A hand-held mains tool strips enamelled wire. A potentiometer in its rear wall sets the speed, and we need the piece that the worker turns. Heights are from the wall's outer face, radii from the potentiometer's axis.

- The shaft is insulating plastic and ends at a height of 19.4 mm. Its last 9 mm carry 18 straight teeth, 6 mm across the tips and 0.25 mm deep, and are split by a 0.8 mm slot.
- A nut, 14 mm across flats, lies on the wall and is 2 mm high. The 10 mm bush ends at 2.8 mm. Neither may be rubbed.
- A cord sleeve stands beside the shaft. Its near side is at radius 9 mm on the wall and leans away at 15 degrees. Stay below its end, at about 30 mm.
- Two fingers turn the shaft through 300 degrees without slip. The potentiometer's own friction keeps the setting.
- It works in dry enamel dust.
- We need 5,000 a year.

The shaft already insulates, so plain ABS will do. At 5,000 a year it is injection moulded, in two halves that part at the open rim.

The outside is 14 mm across at the rim and 18 mm tall. That leaves 2.8 mm to the cord sleeve at the rim and more toward the top, where the fingers hold. A 20 mm knob would touch the sleeve.

Inside, a hub grips the last 5 mm of the shaft. Its toothed bore is 5.8 mm across on a 6 mm shaft. The slot lets the shaft close up; on a solid shaft the hub would have to stretch by 0.2 / 5.8 = 3.4%, which is too much for ABS to hold for years.

The roof lands on the shaft's end. This puts the rim 3 mm off the wall, 1 mm clear of the nut.

The rest is hollow, with a 1.3 mm skirt, a hub wall of about 1.2 mm and a 1.6 mm roof. A solid plug would cool slowly and sink. The outside tapers by 0.6 degrees a side to leave the mould.

CAD program (build123d, mm):

```python
"""Knob. z = 0 is the open rim, 3 mm off the wall's outer face; Z points away from the wall."""

from math import cos, radians, sin, tan
from build123d import *

DRAFT = 0.6
KNOB_D = 14
KNOB_L = 18
KNOB_WALL = 1.3
KNOB_ROOF = KNOB_L - 1.6
POT_SHAFT = 6
POT_TEETH = 18
POT_GRIP = 5
POT_SQUEEZE = 0.2


def lean(length, angle=DRAFT):
    return length * tan(radians(angle))


def polar(r, angle):
    return r * cos(radians(angle)), r * sin(radians(angle))


def turned(points, rounds=None):
    """A solid of revolution about Z from (radius, z) corners; rounds: {corner's index: radius}."""
    with BuildPart(mode=Mode.PRIVATE) as body:
        with BuildSketch(Plane.XZ) as section:
            Polygon(*points, align=None)
            for corner, radius in (rounds or {}).items():
                fillet(section.vertices().sort_by_distance(points[corner])[0], radius)
        revolve(axis=Axis.Z)
    return body.part


def peg(d, start, end, angle=DRAFT, edge=0):
    """A drafted round along Z, d across at start, narrowing toward end, where its edge may be rounded."""
    return turned([(0, start), (d / 2, start), (d / 2 - lean(abs(end - start), angle), end), (0, end)], edge and {2: edge})


def knurl(d):
    """Section of the potentiometer's straight-knurled shaft."""
    return Polygon(*[polar(d / 2 - 0.25 * (k % 2), 180 * k / POT_TEETH) for k in range(2 * POT_TEETH)], align=None)


with BuildPart() as knob:
    add(peg(KNOB_D, 0, KNOB_L, edge=0.8))
    add(peg(KNOB_D - 2 * KNOB_WALL, 0, KNOB_ROOF, edge=0.4), mode=Mode.SUBTRACT)
    # the toothed hub squeezes the split shaft
    add(peg(POT_SHAFT + 2.3, KNOB_ROOF, KNOB_ROOF - POT_GRIP))
    with BuildSketch(Plane.XY.offset(KNOB_ROOF)):
        knurl(POT_SHAFT - POT_SQUEEZE)
    extrude(amount=-POT_GRIP, mode=Mode.SUBTRACT)

result = knob.part
```
